During a short circuit, the load strap of a breaker pole repels the heater in front of it. A stay through the strap holds the heater back, and also fastens the bimetal to it.

- Stack, from behind: mica washer 0.8 mm (9 mm across, bore 4.1 mm), support plate 1.5, copper strap 3, magnet web 2.5, air 0.5, heater 2.5 and bimetal 0.8 mm.
- Support plate, strap and web have openings of 4.8 mm, which the stay must not touch: current would bypass the heater.
- Heater and bimetal have 3 mm holes and must be clamped tight to each other.
- Load: 28 N/mm (estimate, to be tested) over 16 mm of heater, about 450 N.
- Free room: 1.7 mm behind the washer, 2.7 mm in front of the bimetal.
- Up to 140 °C. It is fitted after all brazing, but before the armature in front and the lug behind, which bound the free room. The bimetal must not be heated.
- 60,000 a year.

Two jobs meet here: clamping two thin plates, and tying them back through three others without touching those. A stepped rivet does both, and it is closed cold.

Its shank is 4 mm thick and 8.3 mm long, the sum of everything from the washer to the heater's back. It leaves 0.4 mm of air in the 4.8 mm openings. Its shoulder meets the heater, and a 3 mm tail passes heater and bimetal and is spun over into a head 4.5 mm across. The shank's length should err on the short side: if it were long, the heater could move before the rivet held it.

At the back, a head of 7.5 × 1.2 mm bears on the mica, which stands out 0.75 mm all round as insulation.

The tail is pulled with 450 N / 7.1 mm² = 63 MPa. The root of the spun head is the weakest section: 450 N / (π × 3 × 0.8 mm) = 60 MPa in shear, which counts as 60 × √3 = 103 MPa in tension. Stainless steel 304 yields at about 140 MPa at 140 °C, so it carries both, and it needs no coating. Cold heading extrudes the tail in one blow and upsets the head in the next.

The model, in CadQuery:

```python
"""Stay rivet. From its shoulder, against which its spun end clamps heater and bimetal. Its head holds them back against a short circuit's force."""

import cadquery as cq

BAR_T = 3
STEEL = 1.5
PIVOT_D = 4
SMALL_PIVOT_D = 3
SPUN_HEAD = (4.5, 0.8)
RISER_Y = -55.5
HEATER_Y = -51
HEATER_T = 2.5
BIMETAL_T = 0.8
STAY_HEAD = (7.5, 1.2)
STAY_WASHER = (9, 4.1, 0.8)
SUPPORT_Y = RISER_Y - (BAR_T + STEEL) / 2

STAY_SEAT = SUPPORT_Y - STEEL / 2 - STAY_WASHER[2]

grip = HEATER_T + BIMETAL_T
rivet = (
    cq.Workplane("XY")
    .circle(PIVOT_D / 2)
    .extrude(HEATER_Y - STAY_SEAT)
    .faces(">Z")
    .workplane()
    .circle(STAY_HEAD[0] / 2)
    .extrude(STAY_HEAD[1])
    .faces("<Z")
    .workplane()
    .circle(SMALL_PIVOT_D / 2)
    .extrude(grip)
    .faces("<Z")
    .workplane()
    .circle(SPUN_HEAD[0] / 2)
    .extrude(SPUN_HEAD[1])
)

result = rivet
```
